Under the rear lip of each fender goes a tail lamp. It has no supply, so it only has to read as a dark red lamp. One design should serve both sides, 100,000 a year.

The datum is midway between two blind holes in the lip's underside. They are 1.9 mm across, 3.5 deep and 12 apart across the vehicle. The fender's rear face is 3.1 behind the datum.

Ahead of the lamp runs the track. It sweeps a radius of 20 about an axis 18.9 ahead of the datum and 17 below it. There is 11.5 of room to each side. The bumper stands 11 further back than the fender and takes the knocks from a wall, but it ends 11.8 inboard of the datum, so a post can pass it and strike the lamp. The lamp must not come off as a small part.

With no light behind it, the colour has to be in the material, so I mould the lamp solid in dark red PC.

A flange 20.6 mm wide and 1.3 mm thick lies under the lip. Two pegs, 1.8 mm across at the foot and 3 mm long, stand on it and are cemented into the holes with 0.1 mm of play at the foot and 0.2 at the tip. The flange is symmetrical, so the same piece fits left and right.

The visible block hangs from the flange's rear edge, down to 4 mm below the lip. It shows about 2 mm behind the fender, well short of the bumper's back. A post that passes the bumper's end can still strike it, and only the cemented pegs hold it then, so that knock must be tried on the first mouldings. Its rear corners are bevelled, and its back leans slightly so that it leaves the mould. Its front and ends, 2.7 mm deep, and the pegs would drag in the mould if they stood upright, so they have 1 degree of draft, which takes 0.05 mm off each side at the far end. The flange's front edge stays 3.4 mm clear of the track, and the gate sits on that edge, out of sight.

The model, in CadQuery:

```python
"""Tail lamp. z = 0 lies under the fender's lip."""

import math
import cadquery as cq

DRAFT = 1.0
FENDER_REAR = -119.5
TAIL_LAMP_PEGS = (-6, 6)
TAIL_LAMP_Y = -116.4


def tan(angle):
    return math.tan(math.radians(angle))


def both(half):
    """A symmetric outline from its right half."""
    return half + [(-x, y) for x, y in reversed(half)]


rear = FENDER_REAR - TAIL_LAMP_Y
less = 2.7 * tan(DRAFT)

lamp = (
    cq.Workplane("XY")
    .polyline(both([(10.3, 1.6), (10.3, rear - 0.8), (6.5, rear - 2.2)]))
    .close()
    .extrude(-1.3, taper=DRAFT)
)
lens = (
    cq.Workplane("XY", origin=(0, 0, -1.3))
    .polyline(both([(10.2, rear + 1.2), (10.2, rear - 0.7), (6.5, rear - 2.1)]))
    .close()
    .workplane(offset=-2.7)
    .polyline(both([(10.2 - less, rear + 1.2 - less), (10.2 - less, rear - 0.1), (6.5 - less, rear - 1.5)]))
    .close()
    .loft(ruled=True)
)
pegs = (
    cq.Workplane("XY")
    .pushPoints([(x, 0) for x in TAIL_LAMP_PEGS])
    .circle(1.8 / 2)
    .extrude(3, taper=DRAFT)
)

result = lamp.union(lens).union(pegs)
```
